An indoor quadcopter's body needs a top cover (200,000 a year) that comes off by hand and carries a 3 g toy-brick figure on 4.8 mm studs at 8 mm pitch. Measured from the middle of the four rotors and up from their guard rings' lower edge, the body's rim is 7 mm up, but only 4.4 mm at the nose; its arms end 25.5 mm out, its nose 29.1 mm ahead and its tail 33 mm behind; the rings, 42.8 mm across and 7 mm high, stand at ±26 and ±27 mm, and the body's inner wall faces lie 21.5 mm from the front rotor centres and 23.3 mm from the rear ones. Leads inside rise to 12.6 mm near the middle and posts to 8.4 mm at the tail; barbs 3.2 mm wide reach 30.6 mm ahead and 35.1 mm behind, with undersides 3.1 and 2.3 mm up, and the rear rings, which swing down at their front edge, need an upper stop here against about 3 N.

The cover is injection-moulded polycarbonate with a 1.1 mm wall. Its roof is a shallow dome, 14.5 mm up at the centre, which clears the leads and falls away toward the arms. Four studs are hollow, with 2.6 mm bores, so they do not become thick lumps that sink; one has a dimple to hide the gate's scar.

Nose and tail slope down into 0.7 mm thick loops that catch the body's barbs. Each spreads 0.4 mm, but only its legs below the rim bend, over about 4.9 mm, because the cover's side walls stiffen the slope above. The nose's legs lean 35°, so they must bend 0.4 / cos 35° = 0.49 mm. The strain there is 1.5 × 0.7 × 0.49 / 4.9² = 2.1 %. ABS bears only about 1.2 % again and again, so the cover is polycarbonate, which bears about 2.4 %; loops 0.9 mm thick would strain 2.8 %, too much even for that. Polycarbonate brings the cover to 2.8 g, where ABS would weigh 2.5 g. The windows above the loops' bars let the two mould halves meet there, so no side core is needed.

Four ribs drop 1.4 mm inside the body's walls with 0.1 mm of clearance and locate the cover. A flared foot over each rear ring starts at 20.7 mm radius, overlaps the ring's edge by 0.7 mm and stops it level.

The model, in CadQuery:

```python
"""Canopy."""

import math
import cadquery as cq

WALL = 1
DRAFT, FINE_DRAFT = 1, 0.6
ROTOR_X, ROTOR_Y = 26, 27
RING_H = 7
BAND_R = 21.4
DIMPLE_D, DIMPLE_H = 1.2, 0.12  # sinks the scar of a pin gate, on one stud
ARM_X = 25.5
ARC_R = 22.3  # the body's hollow flank round each rear ring
TAIL_X = ROTOR_X - ARC_R
CANOPY_WALL = 1.1
CROWN_Z, CROWN_R, TAIL_TOP_Z = 14.5, 76, 10.2
SKIRT_R, SKIRT_FRONT_LEAN, SKIRT_REAR_LEAN, CANOPY_ROUND = 20.6, 25, 12, 1.5
STUD_D, STUD_H, STUD_PITCH = 4.8, 2, 8  # toy-brick standard, 4.8 at 8 pitch; height above the crown
STUD_LID = 1.3
GATE_STUD = (-STUD_PITCH / 2, STUD_PITCH / 2)
LOOP_T, LOOP_BAR, LOOP_BAR_H, LOOP_WINDOW_W, LOOP_GRIP = 0.7, 1.2, 2.2, 3.8, 0.4  # legs thin enough to spread again and again in polycarbonate, not in ABS
LOOPS = [(1, 31.4, 26.4, 8.4, 2.1, 3), (-1, 35.9, 33.1, 7.4, 1.2, 2.2)]
KEY_L, KEY_T, KEY_Z = 1.6, 1.2, 5.6  # ribs that locate the canopy in the frame
FOOT_R, FOOT_Y, FOOT_H = 20.7, 5.3, 1.4  # the skirt's foot over each rear ring, from FOOT_Y ahead of the ring's centre
CRAFT_TOP = CROWN_Z + STUD_H


def lean(height, angle=DRAFT):
    return height * math.tan(math.radians(angle))


def profile(points, plane="XZ"):
    """A closed outline, by default of radius and height."""
    return cq.Workplane(plane).polyline(points).close()


def panel(x0, x1, y0, y1, z):
    """A level rectangle at height z."""
    return cq.Workplane("XY", origin=((x0 + x1) / 2, (y0 + y1) / 2, z)).rect(abs(x1 - x0), abs(y1 - y0))


def cone(r0, z0, r1, z1):
    return profile([(0, z0), (r0, z0), (r1, z1), (0, z1)]).revolve(360, (0, 0, 0), (0, 1, 0))


def dimple():
    return cone(DIMPLE_D / 2 - DIMPLE_H, -DIMPLE_H, DIMPLE_D / 2, 0)


def studs(radius, z, height):
    return cq.Workplane("XY", origin=(0, 0, z)).rarray(STUD_PITCH, STUD_PITCH, 2, 2).circle(radius).extrude(height)


INNER_FRONT_R = BAND_R + 0.1


def loop_slope(foot, shoulder, bar):
    """Run of a snap loop's slope for each millimetre of height."""
    return (foot - shoulder) / (TAIL_TOP_Z - bar)


def beyond_slope(loop, inset):
    """Side view of all that lies outside the sloping nose or tail."""
    way, foot, shoulder, _, _, bar = loop
    run = loop_slope(foot, shoulder, bar)
    face = foot - inset * math.hypot(1, run)
    low, top = bar - LOOP_BAR_H - 1, CRAFT_TOP + 1
    return profile([(way * y, z) for y, z in [(face, low), (2 * foot, low), (2 * foot, top), (face - run * (top - bar), top), (face, bar)]], "YZ")


def canopy_skin(inset=0):
    """The crowned star and its square tail, inset from their outer faces."""
    nose, tail = (beyond_slope(loop, inset) for loop in LOOPS)
    rounding, height = CANOPY_ROUND - inset, CRAFT_TOP - RING_H
    ball = (
        cq.Workplane("XY")
        .sphere(CROWN_R - inset)
        .rotate((0, 0, 0), (0, 1, 0), 90)
        .translate((0, 0, CROWN_Z - CROWN_R))
    )
    crown = (
        panel(inset - ARM_X, ARM_X - inset, 1.5 - ROTOR_Y, 2 * ROTOR_Y, RING_H)
        .extrude(height, taper=3 * DRAFT)
        .intersect(ball)
    )
    for y, foot, slant in ((ROTOR_Y, SKIRT_R, SKIRT_FRONT_LEAN), (-ROTOR_Y, ARC_R, SKIRT_REAR_LEAN)):
        r = foot + inset / math.cos(math.radians(slant))
        flank = cone(r, RING_H, r + lean(height, slant), CRAFT_TOP).rotate((0, 0, 0), (0, 0, 1), math.copysign(90, y))
        for x in (ROTOR_X, -ROTOR_X):
            crown = crown.cut(flank.translate((x, y, 0)))
    crown = crown.cut(nose.extrude(2 * ROTOR_X, both=True))
    crown = crown.faces("%SPHERE").edges("not <Y").fillet(rounding)

    side = TAIL_X + 0.1 - inset
    block = (
        panel(-side, side, -2 * ROTOR_Y, -ROTOR_Y / 2, RING_H)
        .extrude(TAIL_TOP_Z - inset - RING_H, taper=6)
        .cut(tail.extrude(ROTOR_X, both=True))
    )
    block = block.faces(">Z").edges("not >Y").fillet(rounding - 0.2)
    return crown.union(block)


def canopy_keys():
    """Four ribs that drop inside the frame's walls, one toward each ring."""
    keys = cq.Workplane("XY")
    for y, wall in ((ROTOR_Y, INNER_FRONT_R), (-ROTOR_Y, ARC_R + WALL)):
        r, height = wall + 0.1, CROWN_Z - KEY_Z
        drafted = (
            cq.Workplane(cq.Plane(origin=(r, 0, CROWN_Z), xDir=(1, 0, 0), normal=(0, 0, -1)))
            .rect(2 * r, KEY_T)
            .extrude(height, taper=FINE_DRAFT)
        )
        rib = (
            profile([(r + 0.5, KEY_Z), (r + KEY_L, KEY_Z), (r + KEY_L + lean(height), CROWN_Z), (r - CANOPY_WALL / 2, CROWN_Z),
                     (r - CANOPY_WALL / 2, RING_H + 0.1), (r, RING_H + 0.1), (r, KEY_Z + 0.7)])
            .extrude(CANOPY_WALL, both=True)
            .intersect(drafted)
        )
        for x in (ROTOR_X, -ROTOR_X):
            keys = keys.union(rib.rotate((0, 0, 0), (0, 0, 1), math.degrees(math.atan2(-y, -x))).translate((x, y, 0)))
    below = panel(-ROTOR_X, ROTOR_X, -ROTOR_Y, ROTOR_Y, 0).extrude(RING_H)
    return keys.intersect(canopy_skin(CANOPY_WALL / 2).union(below))


def skirt_foot():
    """The flared foot that covers the gap ahead of the right rear ring, and is its stop in flight. The ring swings down and away from under it."""
    section = [(FOOT_R, RING_H), (ARC_R + 0.8, RING_H), (ARC_R + 0.8, RING_H + FOOT_H), (ARC_R + 0.2, RING_H + FOOT_H), (FOOT_R + 0.1, RING_H + 0.8)]
    extent = panel(-ROTOR_X, ARM_X - 0.2 - ROTOR_X, FOOT_Y, ROTOR_Y, RING_H).extrude(FOOT_H, taper=3 * DRAFT)
    foot = profile(section).revolve(360, (0, 0, 0), (0, 1, 0)).intersect(extent)
    return foot.translate((ROTOR_X, -ROTOR_Y, 0))


canopy = (
    canopy_skin()
    .union(studs(STUD_D / 2, CROWN_Z - CANOPY_WALL, STUD_H + CANOPY_WALL))
    .edges(">Z")
    .fillet(0.3)
    .cut(canopy_skin(CANOPY_WALL))
    .cut(studs(STUD_D / 2 - CANOPY_WALL, RING_H, CRAFT_TOP - STUD_LID - RING_H))
    .cut(dimple().translate((*GATE_STUD, CRAFT_TOP)))
)
for way, foot, shoulder, width, window, bar in LOOPS:
    run = loop_slope(foot, shoulder, bar)
    inner, high = foot - LOOP_T * math.hypot(1, run), run * (RING_H - bar)
    back, low = foot - LOOP_BAR, bar - LOOP_BAR_H
    side = [(back + LOOP_GRIP + 0.1, low), (foot, low), (foot, bar), (foot - high, RING_H), (inner - high, RING_H),
            (back, bar - (back - inner) / run), (back, low + 0.9)]
    canopy = canopy.union(profile([(way * y, z) for y, z in side], "YZ").extrude(width / 2, both=True))
    arch = back - window
    opening = panel(-LOOP_WINDOW_W / 2, LOOP_WINDOW_W / 2, way * arch, way * (foot + 3), bar).extrude(CRAFT_TOP)
    canopy = canopy.cut(opening.edges("|Z").fillet(1.1))

right_foot = skirt_foot()
result = canopy.union(canopy_keys()).union(right_foot).union(right_foot.mirror("YZ"))
```
